- Carries 32 A from a spring contact on the wall, through the back of a sealed module, to its circuit board.
- Datum: the board's wall-side face, on the pin's axis; z points away from the wall.
- Board: 1.6 mm thick, with a plated hole of 4.2 mm; soldered on the far side.
- Module shell: a 12 mm boss ends at z −1.8. In it is a gland 8.4 mm wide and 2.1 mm deep for a 6 × 1.5 O-ring, then a 6.2 mm hole to z −6.8.
- Spring contact: jaws 4.8 mm apart, from z −23.5 to z −13.5. They are to open by 0.6 mm a side and then press with 15 to 23 N each.
- Docking: the pin slides 12 mm sideways into the jaws, against a drag of about 14 N.
- Free depth: to z −28.
- Quantity: 500,000 a year, five per module.

The pin has to conduct, seal and take a sideways push, so it is one solid piece of copper, silvered for the sliding contact. Its steps have no undercut and can be cold headed in two blows with hardly any waste.

- **Shank:** 6 mm opens the 4.8 mm jaws by 0.6 mm a side. It squeezes the O-ring to (8.4 − 6) / 2 = 1.2 mm, or 20%. It ends at z −23, which puts 9.5 mm of it between the jaws.
- **Collar:** 10 × 1.8 mm fills the space between boss and board. It bridges the 8.4 mm gland, so it closes the O-ring in, and it braces the pin against tilting.
- **Tail:** 4 mm across carries 32 / 12.6 = 2.5 A/mm². It stands 1.9 mm out of the board for the solder.
- **Nose:** tapered over 1.2 mm, it leads through the O-ring.

The drag acts about 16.5 mm beyond the collar: 14 × 16.5 / 21.2 ≈ 11 MPa, which is little even for soft copper.

CAD program (OpenSCAD, mm):

```openscad
// Power pin.

$fn = 96;

PIN_D = 6;
PIN_L = 23;
COLLAR_D = 10;
COLLAR_T = 1.8;
PIN_TAIL_D = 4;
PIN_TAIL_L = 3.5;

PIN_PROFILE = [
    [0, -PIN_L],
    [PIN_D / 2 - 0.6, -PIN_L],
    [PIN_D / 2, 1.2 - PIN_L],
    [PIN_D / 2, -COLLAR_T],
    [COLLAR_D / 2, -COLLAR_T],
    [COLLAR_D / 2, 0],
    [PIN_TAIL_D / 2, 0],
    [PIN_TAIL_D / 2, PIN_TAIL_L],
    [0, PIN_TAIL_L]
];

rotate_extrude()
    polygon(PIN_PROFILE);
```
